Behind the exchangeable nose of a camera drone, one part must hold three cameras in their seats and carry the nose's half of a spring-pin connector.

Datum: the nose's mounting plane; s down its slope, n outward, y sideways.

- Four posts end at n -9, at s 4.5 and 18.6, y ±12.6, with holes for 1.7 mm screws.
- Camera backs: main, 19 square, n -8 at s 18.6; thermal, n 6.2 at s 1.15; down camera, about n -1.4 at s 34, tilted 22.5°. Each has a foam pad 1.5 thick, to be squeezed to 1.
- Contact block 5 x 12 x 3 at s 4.5, its contacts facing back at n -13.4. Twelve pins push on it with 0.6 N each, over a stroke of 1.4.
- The body has a guide bore of 3.2 at s 4.5, y -9, and a slot 0.6 longer at y 9, mouths at n -12.9. They must align the halves before the pins touch, 0.9 before home.
- 120 a year.

The pins push with 12 × 0.6 = 7.2 N in the middle of a 25 mm span between posts. A plain 1.4 mm plate in PA12 would bend by about 1 mm, most of the pins' stroke. Two ribs, 1 mm wide and 4.5 mm high, cut that to about 0.05 mm.

Two pilots of 3 mm, printed on the same beam, reach 3.5 mm into the guide bores when home. They enter well before the pins touch, and their last millimetre tapers to find the mouth. A low rim places the contact block and is open in the middle for its leads.

The cross bar behind the main camera, and small feet behind the other two, stop 1 mm short of their backs, which squeezes the foam by a third. The down camera's feet are cut at its own tilt. Kerbs keep the main camera from sliding sideways.

Feet, ribs and pilots stand on both faces, which powder printing makes in one piece without supports.

CAD program (FreeCAD, mm):

```python
"""Camera carrier. In the nose's coordinates: presses the three cameras into their seats, through foam pads, and carries the nose's connector and its pilots on a ribbed beam between two posts."""

import math
import FreeCAD as App
import Part
from FreeCAD import Vector

NOSE_CORNER = (-121.5, 65.8)
NOSE_SLOPE = 54
NOSE_N = 14.2
HOOD_S = (-5.9, 8.2)
CONE_S = 18.6
DOWN_TILT = 31.5
DOWN_AT = (-104, 33.1)
CONTACTS = (5, 12, 3)
CONTACTS_S = 4.5
PILOT = (3, 6, 1)
PILOT_Y = 9
THERMAL, CAMERA, DOWN_CAMERA = (12, 17, 7), (19, 19, 8), (11, 14, 6)  # bodies
CARRIER_Y = 12.6
CARRIER_T = 1.4
CARRIER_GAP = 1
CARRIER_N = -CAMERA[2] - CARRIER_GAP
CARRIER_SCREWS, CARRIER_RIB = [(s, y) for s in (CONE_S, CONTACTS_S) for y in (CARRIER_Y, -CARRIER_Y)], (1, 4.5)
TAP_CLEAR = 2
TAP_BOSS = 4.2


def sind(angle):
    return math.sin(math.radians(angle))


def cosd(angle):
    return math.cos(math.radians(angle))


def frame(at, slope):
    """A frame at (x, z) whose x runs down the slope and whose z points into the body."""
    rotation = App.Rotation(Vector(cosd(slope), 0, -sind(slope)), Vector(0, -1, 0), Vector(-sind(slope), 0, -cosd(slope)), "ZXY")
    return App.Placement(Vector(at[0], 0, at[1]), rotation)


def block(length, width, height, x, y, z):
    """A box centred on (x, y) that stands on z."""
    return Part.makeBox(length, width, height, Vector(x - length / 2, y - width / 2, z))


NOSE = frame(NOSE_CORNER, NOSE_SLOPE)
DOWN = frame(DOWN_AT, DOWN_TILT)


def contacts_rim():
    """Locates one half of the nose's connector, whose back lies on z = 0; its leads pass between the two ends. Gives the rim's outer block and the room inside it."""
    height = CONTACTS[2] - 1
    outer = block(CONTACTS[0] + 1.9, CONTACTS[1] + 1.9, height, 0, 0, -height)
    room = block(CONTACTS[0] + 0.2, CONTACTS[1] + 0.2, height + 1, 0, 0, -height - 1)
    leads = block(CONTACTS[0] + 1.9, CONTACTS[1] - 4.4, height + 1, 0, 0, -height - 1)
    return outer, room.fuse(leads).removeSplitter()


back, thermal, (d, long, taper) = CARRIER_N, sum(HOOD_S) / 2, PILOT
bottom = back - CARRIER_T
beam = (CONTACTS[0] + 1.9, 2 * CARRIER_Y + TAP_BOSS)
down = NOSE.inverse() * DOWN * App.Placement(Vector(0, 0, -1 - DOWN_CAMERA[2] - CARRIER_GAP), App.Rotation())
down_x = down.Base.x

# plate: two arms, a slot-shaped bar and the connector's beam
r = 4.6 / 2
slot = Part.Wire([
    Part.LineSegment(Vector(CONE_S + r, -CARRIER_Y, bottom), Vector(CONE_S + r, CARRIER_Y, bottom)).toShape(),
    Part.Arc(Vector(CONE_S + r, CARRIER_Y, bottom), Vector(CONE_S, CARRIER_Y + r, bottom), Vector(CONE_S - r, CARRIER_Y, bottom)).toShape(),
    Part.LineSegment(Vector(CONE_S - r, CARRIER_Y, bottom), Vector(CONE_S - r, -CARRIER_Y, bottom)).toShape(),
    Part.Arc(Vector(CONE_S - r, -CARRIER_Y, bottom), Vector(CONE_S, -CARRIER_Y - r, bottom), Vector(CONE_S + r, -CARRIER_Y, bottom)).toShape(),
])
plate = Part.Face(slot).extrude(Vector(0, 0, CARRIER_T))
arms = [block(down_x - thermal + 3, 2.4, CARRIER_T, (thermal + down_x) / 2, s * 5, bottom) for s in (1, -1)]
plate = plate.multiFuse(arms + [block(beam[0], beam[1], CARRIER_T, CONTACTS_S, 0, bottom)])
plate = plate.cut(block(beam[0] - 2 * CARRIER_RIB[0], CONTACTS[1] - 4.4, CARRIER_T + 2, CONTACTS_S, 0, bottom - 1))
for x, y in CARRIER_SCREWS:
    plate = plate.cut(Part.makeCylinder(TAP_CLEAR / 2, CARRIER_T + 2, Vector(x, y, bottom - 1)))

pieces = []
above = Part.makeBox(40, 40, 40, Vector(-20, -20, 0)).transformed(down.toMatrix())
for s in (1, -1):
    # post behind the down camera
    pieces.append(block(3, 1.6, 10, down_x, s * 5, back).cut(above))
    # rib along the beam
    x = CONTACTS_S + s * (beam[0] - CARRIER_RIB[0]) / 2 - CARRIER_RIB[0] / 2
    rib = Part.makePolygon([
        Vector(x, -beam[1] / 2, back),
        Vector(x, beam[1] / 2, back),
        Vector(x, PILOT_Y - 2, back + CARRIER_RIB[1]),
        Vector(x, 2 - PILOT_Y, back + CARRIER_RIB[1]),
        Vector(x, -beam[1] / 2, back),
    ])
    pieces.append(Part.Face(rib).extrude(Vector(CARRIER_RIB[0], 0, 0)))
    # pilot with a tapered tip
    pieces.append(Part.makeCylinder(d / 2, long - taper, Vector(CONTACTS_S, s * PILOT_Y, bottom - long + taper)))
    pieces.append(Part.makeCone((d - 1.6) / 2, d / 2, taper, Vector(CONTACTS_S, s * PILOT_Y, bottom - long)))
    # post behind the thermal camera
    pieces.append(block(3, 1.6, NOSE_N - 1 - THERMAL[2] - CARRIER_GAP - back, thermal, s * 5, back))
    # kerbs beside the main camera
    pieces.append(block(4.6, 0.8, CARRIER_GAP + 1.5, CONE_S, s * (CAMERA[1] / 2 + 0.5), back))

rim, room = [shape.translated(Vector(CONTACTS_S, 0, bottom)) for shape in contacts_rim()]
carrier = plate.multiFuse(pieces + [rim]).removeSplitter()
carrier = carrier.cut(room)

result = carrier
Part.show(result)
```
